A drone's lid is locked by a pin that fingers can work and nobody can lose. Measured inward from the outer face of the near lug, it passes a lug of 5 mm, a gap of 8 mm that holds the lid's tongue, with a 6 mm eye, and a second lug of 5 mm; both lugs are of aluminium 7075 and tapped M4 × 0.7, and their base lies 6.5 mm from the pin's axis. The seal pulls on the pin with 27 N across it, an O-ring of 4.5 × 1.5 mm is to stop it shaking loose in flight, rain reaches it, and 150 are needed a year.

Wet threads that are turned every day suit stainless steel, and 303 turns cleanly. The aluminium of the lugs corrodes against it when wet, so the threads are kept greased. The whole pin is made on the lathe.

Only the tip is threaded, over 3.2 mm. That is shorter than the 8 mm gap, so it leaves one lug before it enters the other, and the two threads needn't be in step. The neck behind it is 3.1 mm, thin enough to slide through an M4 thread. To open the lid, the tip is screwed back into the near lug, where its thread holds the pin. Nothing stops it there, though: about seven more turns bring the pin right out, and by itself it could be lost. So the head has a groove 1.5 mm wide and 7 mm across at its root, 1 mm from its outer end, in which the loop of a lanyard turns freely. The lanyard is of stainless rope, 0.8 mm thick and 30 mm long. Its loop is crimped shut in the groove, 8 mm across inside, so it can't slip over the 10 mm head; an eye at its other end goes under the nearest screw of the lugs' base.

The pin reaches 16.2 mm in, so the whole tip engages the far lug. The neck takes the pull in shear on two sections: 27 / (2 × 7.5) = 1.8 MPa. Bending over the 8 mm gap counts for more: 27 × 8 / 4 = 54 N mm, on a section modulus of 2.9 mm³, gives 18 MPa. That is still far below the 200 MPa or so at which 303 yields.

A shoulder of 4.5 mm centres the O-ring. It is 1.2 mm long, so the 1.5 mm cord is squeezed by a fifth when it meets the lug. The head is 10 mm across for the fingers, and clears the base by 1.5 mm. Wet fingers would slip on a smooth head while the O-ring is squeezed, so it has a straight knurl of 0.8 mm pitch: 39 teeth, 10 mm across the crests.

The model, in FreeCAD:

```python
"""Catch pin. A thumb screw with a knurled head, grooved for the loop of a lanyard. Its head squeezes an O-ring on the lug, so that it doesn't shake loose."""

import FreeCAD as App
import Part
from FreeCAD import Vector

LUG_T = 5
LUG_GAP = 8
PIN_D = 4
PIN_THREAD_L = 3.2
PIN_SHANK_D = 3.1
PIN_HEAD_D = 10
PIN_HEAD_L = 8
PIN_SHOULDER_D = 4.5
PIN_SHOULDER_L = 1.2
GROOVE_D = 7  # at the root of the lanyard's groove
GROOVE_W = 1.5
GROOVE_END = PIN_HEAD_L - 1
KNURL_TEETH = 39  # 0.8 pitch, straight
KNURL_CUT = 0.45  # flank of each V
PIN_L = LUG_T + LUG_GAP + PIN_THREAD_L
PIN_PROFILE = [(PIN_D - 1, -PIN_L), (PIN_D, 0.5 - PIN_L), (PIN_D, PIN_THREAD_L - PIN_L), (PIN_SHANK_D, PIN_THREAD_L - PIN_L), (PIN_SHANK_D, 0), (PIN_SHOULDER_D, 0),
               (PIN_SHOULDER_D, PIN_SHOULDER_L), (PIN_HEAD_D, PIN_SHOULDER_L),
               (PIN_HEAD_D, GROOVE_END - GROOVE_W), (GROOVE_D, GROOVE_END - GROOVE_W), (GROOVE_D, GROOVE_END), (PIN_HEAD_D, GROOVE_END),
               (PIN_HEAD_D, PIN_HEAD_L - 0.5), (PIN_HEAD_D - 1, PIN_HEAD_L)]
profile = [(0, -PIN_L), *PIN_PROFILE, (0, PIN_HEAD_L)]

# Drawn on the -x side, where the seam falls in a V of the knurl
points = [Vector(-d / 2, 0, z) for d, z in profile]
face = Part.Face(Part.makePolygon(points + points[:1]))
solid = face.revolve(Vector(0, 0, 0), Vector(0, 0, 1), 360)

# The knurl: squares on edge cut a V between the teeth
cutter = Part.makeBox(KNURL_CUT, KNURL_CUT, PIN_HEAD_L, Vector(-KNURL_CUT / 2, -KNURL_CUT / 2, 0))
cutter.rotate(Vector(0, 0, 0), Vector(0, 0, 1), 45)
cutter.translate(Vector(PIN_HEAD_D / 2, 0, 0))
knurl = [cutter.rotated(Vector(0, 0, 0), Vector(0, 0, 1), (i + 0.5) * 360 / KNURL_TEETH) for i in range(KNURL_TEETH)]

result = solid.cut(knurl)
Part.show(result)
```
